Design the front end of a 25 mm spur gearbox that carries a robot wheel on its output shaft. Datum: centre of the front face, z forward along the shaft, x level.

- Output bush: 7 mm outside, from z −3.5 to 2.5, with an 8.6 × 0.8 mm flange at its rear. Its nose centres the mounting bracket. It takes up to 112 N sideways.
- Bracket: two M3 screws at x ±8.5, reaching z −3.15.
- Two 2 mm steel gear pins at (5.46, −2.95) and (5.98, 3.23), held endways only here.
- Two M2 pan-head case screws at y ±8.5, heads 4 × 1.6 mm, which must lie below the face.
- Gear housing: starts at z −4.5 with a 23.2 mm bore, 2 mm deep, and must line up with the bush.
- Gears: nothing may reach behind z −3.5 within 10 mm of the axis, or behind −8.2 at all.

Greased inside, dry outside. 6,000 a year.

Pockets, spigot and cored holes on both sides suit a die-casting, and 6,000 a year pays for the die. Zinc fills thin walls and takes threads.

The floor is 3.4 mm thick, which keeps it 0.1 mm clear of the gears. It gives the M3 screws about 3 mm of thread and grips the pressed ends of the pins. The bush sits in a 7 mm seat with its flange sunk 0.7 mm into the rear. About 2.4 mm of seat carries the load: 112 / (7 × 2.4) = 6.7 MPa.

Alignment matters most. The spigot is cast with 0.25 mm of stock all round and milled to 23.17 mm, 0.03 mm under the housing's bore, in the same set-up as the bush's seat and the pin holes. It is 1.5 mm long with a wall of about 1 mm.

The case screws' heads lie in pockets 1.8 mm deep. Cast walls have 0.5 to 2 degrees of draft, and the seat and pin holes have lead-in chamfers.

CAD program (CadQuery, mm):

```python
"""Front plate."""

import math
import cadquery as cq

EDGE, SMALL_EDGE = 0.3, 0.2  # lead-in chamfers
RUN_FIT = 0.03
BOX_D = 25
FRONT_L = 4.5
SCREW_SPAN = 17  # 25 mm gear motor face: two M3 holes, and two case screws across them
BOSS_D = 7
CAST_DRAFT = 1
CORE_DRAFT = 2
OUTER_DRAFT = 0.5  # the case tapers from its seams
FRONT_FLOOR, CAST_FILLET = 3.4, 0.3
SPIGOT_H = 1.5
SPIGOT_WALL = 1
REGISTER_D = 23.2
REGISTER_STOCK = 0.25
M2_CORED = 2.5
M2_HEAD_CLEAR = 4.5
M2_HEAD_DEPTH = 1.8
BUSH_FLANGE_D, BUSH_FLANGE_T = 8.6, 0.8
MODULE = 0.4
PINION_TEETH, WHEEL_TEETH, OUTPUT_TEETH = 11, 20, 23
GEAR_PIN_D = 2
END_PLAY = 0.1
BUSH_Z = -FRONT_FLOOR - END_PLAY
CENTRES = MODULE * (PINION_TEETH + WHEEL_TEETH) / 2
LAST_CENTRES = MODULE * (PINION_TEETH + OUTPUT_TEETH) / 2
PIN_ANGLE = math.degrees(math.acos(LAST_CENTRES / (2 * CENTRES))) / 2
REAM_STOCK = 0.2


def polar(r, degrees):
    return r * math.cos(math.radians(degrees)), r * math.sin(math.radians(degrees))


def slope(degrees):
    return math.tan(math.radians(degrees))


PIN_A, PIN_B = polar(CENTRES, -PIN_ANGLE), polar(LAST_CENTRES, PIN_ANGLE)
MOUNT_AT = [(-SCREW_SPAN / 2, 0), (SCREW_SPAN / 2, 0)]
CASE_AT = [(0, -SCREW_SPAN / 2), (0, SCREW_SPAN / 2)]


def drafted(d, z0, z1, angle, at=((0, 0),)):
    """Round bosses or cored holes, d across at z0, that narrow by the draft angle toward z1."""
    high = abs(z1 - z0)
    cone = cq.Solid.makeCone(
        d / 2,
        d / 2 - high * slope(angle),
        high,
        cq.Vector(0, 0, z0),
        cq.Vector(0, 0, 1 if z1 > z0 else -1),
    )
    return cq.Workplane("XY").pushPoints(at).eachpoint(lambda loc: cone.moved(loc))


def turned(points):
    """A body of revolution about z through (radius, z) corners."""
    return cq.Workplane("XZ").polyline(points).close().revolve(360, (0, 0, 0), (0, 1, 0))


def lead_in(d, z, way, at=((0, 0),), size=EDGE):
    """The chamfer on the mouth at z of holes that run toward way (1 or -1)."""
    return drafted(d + 2 * size, z, z + way * (size + SMALL_EDGE), 45, at)


def front_plate_casting():
    rim_z, flange_z = -FRONT_L - SPIGOT_H, BUSH_Z + BUSH_FLANGE_T
    return (
        drafted(BOX_D, -FRONT_L, 0, OUTER_DRAFT)
        .faces(">Z").edges().chamfer(EDGE)
        .union(drafted(REGISTER_D + 2 * REGISTER_STOCK, -FRONT_L, rim_z, CAST_DRAFT))
        .cut(drafted(REGISTER_D - 2 * SPIGOT_WALL, rim_z, -FRONT_FLOOR, CORE_DRAFT))
        .edges(cq.selectors.NearestToPointSelector((0, 0, -FRONT_FLOOR))).fillet(CAST_FILLET)
        .cut(drafted(BUSH_FLANGE_D + 2 * SMALL_EDGE, -FRONT_FLOOR, flange_z, CORE_DRAFT))
        .cut(drafted(M2_HEAD_CLEAR, 0, -M2_HEAD_DEPTH, CORE_DRAFT, CASE_AT))
        .cut(drafted(M2_CORED, -M2_HEAD_DEPTH, -FRONT_FLOOR, CORE_DRAFT, CASE_AT))
        .cut(drafted(BOSS_D - REAM_STOCK, flange_z, 0, CORE_DRAFT))
        .cut(lead_in(BOSS_D, flange_z, 1))
        .cut(lead_in(3, 0, -1, MOUNT_AT, SMALL_EDGE))
    )


casting, spigot, rim_z = front_plate_casting(), (REGISTER_D - RUN_FIT) / 2, -FRONT_L - SPIGOT_H
stock = turned([(spigot, -FRONT_L), (spigot, rim_z + EDGE), (spigot - EDGE, rim_z), (BOX_D / 2, rim_z), (BOX_D / 2, -FRONT_L)])
plate = (
    casting
    .cut(stock)
    .pushPoints([(0, 0)]).hole(BOSS_D)
    .pushPoints([PIN_A, PIN_B]).hole(GEAR_PIN_D)
    .cut(lead_in(GEAR_PIN_D, -FRONT_FLOOR, 1, [PIN_A, PIN_B]))
    .pushPoints(MOUNT_AT).hole(3)  # M3
)

result = plate
```
